The roll drive of a robot has two belt stages. This pulley takes the first belt and turns the shaft between them. Datum: shaft axis, z 0 at the top of the bearing's inner ring, which is 21.4 mm across.

- Shaft: 15 mm, ending at z 12.6; key 5 mm wide, its top 9.5 mm from the axis, from z 0.6 up. A 23 mm washer and an M5 screw clamp the pulley down on the inner ring.
- Belt: 5GT, 9 mm wide, z −2.9 to 6.1, play 1 mm each way; driven by 16 teeth, reduction 3.75.
- Below: a 42 mm bearing carrier up to z 3.3, with a circlip that leaves 26 mm free. Its screws and tensioning cam, about 29 mm from the axis, reach z 2.6 and must be set from above with the pulley on.
- Above: a brake at z 8.1, from 19.8 mm out.
- Peak torque 7.2 N m. 400 a year.

The reduction asks for 60 teeth, 94.4 mm over the tips. Belt and bearing carrier share the same height, so the pulley is a dish turned upside down over the carrier. A 3 mm web at the top of the 11 mm toothed rim, z 4.1 to 7.1, clears the carrier by 0.8 mm and the brake by 1 mm.

It is turned from 6061, the grooves and windows are milled, the keyway is broached, and it is anodised. At peak the belt pulls 7.2 / 0.0477 m, about 150 N.

Six 20 mm windows on a 60 mm circle let a key or socket reach the carrier's screws and cam, with the pulley turned to suit. They leave 1 mm to the inside of the rim.

The hub is 25 mm across below the web, inside the circlip, and ends in a 20 mm nose on the inner ring. It stands 0.5 mm above the shaft's end, so the washer clamps the hub and not the shaft. A 22 mm nose would overhang the inner ring by 0.3 mm all round and could rub on the bearing's seal, which stands still; at 20 mm it ends 0.7 mm inside the ring's edge. The keyway's corners, 10.1 mm from the axis, break through its side and would leave a sliver at most 0.2 mm thick between them. This is filed away, so that it cannot come loose at the bearing; the gap, 1 mm high, does no harm.

The model, in build123d:

```python
"""Intermediate pulley; z 0 is the lower end of its teeth, 3.9 mm below the brief's datum."""

from math import cos, hypot, pi, radians, sin, sqrt
from typing import NamedTuple
from build123d import *

class Holes(NamedTuple):
    """Like holes that enter the face at z and run the given way along it."""
    at: list
    d: float
    z: float
    depth: float
    way: int = -1
    kind: str = "through"  # through, tapped, tapped through, reamed, reamed through or counterbore


def polar(r, angle):
    return r * cos(radians(angle)), r * sin(radians(angle))


def circle_of(count, pcd, start=0, x=0):
    return [(x + u, v) for u, v in (polar(pcd / 2, start + 360 * k / count) for k in range(count))]


def pitch_radius(teeth):
    return teeth * BELT_PITCH / (2 * pi)


def tip_radius(teeth):
    return pitch_radius(teeth) - BELT_CORD


PITCH = {3: 0.5, 4: 0.7, 5: 0.8, 6: 1, 8: 1.25, 10: 1.5, 32: 1.5}
LEAD_IN = 0.5
BELT_PITCH = 5
BELT_CORD = 0.57
GROOVE_R, GROOVE_DEPTH, TOOTH_R = 1.6, 2, 0.5
IDLER_TEETH = 60
NARROW_BELT = 9
BELT_ROOM = 1
NARROW_FACE = NARROW_BELT + 2 * BELT_ROOM
SERVO_SHOULDER = 4.5
KEYWAY_ROOM = 0.3
J4_PLATE_Z = 51
PLATE_T = 5
J4_MOTOR_Z = J4_PLATE_Z + PLATE_T
J4_HUB = 15
J4_TEETH_Z = J4_MOTOR_Z - SERVO_SHOULDER - J4_HUB - NARROW_FACE
IDLER_WEB, IDLER_RIM, IDLER_HUB, IDLER_BOSS, IDLER_TOP, IDLER_NOSE, IDLER_NOSE_H, IDLER_KEY, IDLER_KEY_TOP = 3, 82, 25, 30, 42.5, 20, 1, 5, 9.5
IDLER_WINDOWS = Holes(circle_of(6, 60), 20, NARROW_FACE, IDLER_WEB)  # key and socket reach the carrier's screws and cam through them
IDLER_BEARING = (15, 35, 15.9)
IDLER_BORE = IDLER_BEARING[0]
BEARING_Z = 13.5
BEARING_TOP = BEARING_Z + IDLER_BEARING[2]


def block(x0, x1, y0, y1, z0, z1, mode=Mode.ADD):
    with Locations(((x0 + x1) / 2, (y0 + y1) / 2, (z0 + z1) / 2)):
        Box(abs(x1 - x0), abs(y1 - y0), abs(z1 - z0), mode=mode)


def pad(face, z0, z1, draft=0, mode=Mode.ADD):
    """The face, laid at z0 and drawn to z1; with draft it narrows on the way."""
    laid = face.moved(Pos(0, 0, z0))
    if z1 < z0:
        laid = Sketch([-f for f in laid.faces()])
    extrude(laid, abs(z1 - z0), taper=draft, mode=mode)


def pocket(face, z0, z1, draft=0):
    pad(face, z0, z1, draft, Mode.SUBTRACT)


def outline(points, plane=Plane.XY):
    with BuildSketch(plane) as sketch:
        Polygon(*points, align=None)
    return sketch.sketch


def turned(profile, mode=Mode.ADD, x=0):
    """A profile of (radius, z), revolved about the upright at x."""
    revolve(outline([(x + r, z) for r, z in profile], Plane.XZ), Axis((x, 0, 0), (0, 0, 1)), mode=mode)


def broken(profile):
    """The profile with a chamfer at each corner that has a third number, its size."""
    points = []
    for k, (r, z, *size) in enumerate(profile):
        if not size:
            points.append((r, z))
            continue
        for r1, z1, *_ in (profile[k - 1], profile[(k + 1) % len(profile)]):
            share = size[0] / hypot(r1 - r, z1 - z)
            points.append((r + (r1 - r) * share, z + (z1 - z) * share))
    return points


def tap_drill(d):
    return round(d - PITCH[d] + 0.01, 1)


def drill_depth(holes):
    return holes.depth + {"tapped": 2.5 * PITCH.get(holes.d, 0), "reamed": 1}.get(holes.kind, 0)


def drill(*patterns, plane=Plane.XY):
    cutters = []
    for holes in patterns:
        steps = [(holes.d, holes.depth)]
        if holes.kind in ("tapped", "reamed"):
            steps.append((tap_drill(holes.d) if holes.kind == "tapped" else round(holes.d - 0.2, 1), drill_depth(holes)))
        for x, y in holes.at:
            mouth = Plane(plane.from_local_coords((x, y, holes.z)), plane.x_dir, plane.z_dir * holes.way)
            cutters += [Solid.make_cylinder(d / 2, depth, mouth) for d, depth in steps]
    add(cutters, mode=Mode.SUBTRACT)


def keyway(width, top, z0, z1):
    block(0, top, -width / 2, width / 2, z0, z1, Mode.SUBTRACT)


def groove_points(teeth):
    """One side of the groove on +x: the centres of its root and of the tooth's rounding, where these meet, and where the rounding meets the tip."""
    root, r, apart = tip_radius(teeth) - GROOVE_DEPTH + GROOVE_R, tip_radius(teeth) - TOOTH_R, GROOVE_R + TOOTH_R
    x = (r ** 2 + root ** 2 - apart ** 2) / (2 * root)
    root, tooth = Vector(root, 0), Vector(x, sqrt(r ** 2 - x ** 2))
    return root, tooth, root + (tooth - root) * GROOVE_R / apart, tooth * tip_radius(teeth) / r


def belt_grooves(teeth, z0, z1):
    root, _, flank, tip = groove_points(teeth)
    other = lambda p: Vector(p.X, -p.Y)
    with BuildSketch() as groove:
        with BuildLine():
            ThreePointArc(flank, (root.X - GROOVE_R, 0), other(flank))
            RadiusArc(flank, tip, -TOOTH_R)
            RadiusArc(other(flank), other(tip), TOOTH_R)
            Polyline(tip, tip * 1.1, other(tip) * 1.1, other(tip))
        make_face()
    with BuildSketch() as grooves:
        with PolarLocations(0, teeth):
            add(groove.sketch)
    pocket(grooves.sketch, z0, z1)


IDLER_HUB_Z, IDLER_WEB_Z, IDLER_H = BEARING_TOP - J4_TEETH_Z, NARROW_FACE - IDLER_WEB, IDLER_TOP - J4_TEETH_Z
IDLER_PROFILE = broken([
    (IDLER_BORE / 2, IDLER_HUB_Z), (IDLER_NOSE / 2, IDLER_HUB_Z), (IDLER_NOSE / 2, IDLER_HUB_Z + IDLER_NOSE_H), (IDLER_HUB / 2, IDLER_HUB_Z + IDLER_NOSE_H), (IDLER_HUB / 2, IDLER_WEB_Z),
    (IDLER_RIM / 2, IDLER_WEB_Z), (IDLER_RIM / 2, 0), (tip_radius(IDLER_TEETH), 0, LEAD_IN), (tip_radius(IDLER_TEETH), NARROW_FACE, LEAD_IN),
    (IDLER_BOSS / 2, NARROW_FACE), (IDLER_BOSS / 2, IDLER_H, LEAD_IN), (IDLER_BORE / 2, IDLER_H)])

with BuildPart() as pulley:
    turned(IDLER_PROFILE)
    belt_grooves(IDLER_TEETH, 0, NARROW_FACE)
    keyway(IDLER_KEY, IDLER_KEY_TOP + KEYWAY_ROOM, 0, IDLER_H)
    keyway(IDLER_KEY, IDLER_HUB / 2, IDLER_HUB_Z, IDLER_HUB_Z + IDLER_NOSE_H)  # the sliver that it leaves in the nose's side is filed away
    drill(IDLER_WINDOWS)

result = pulley.part
```
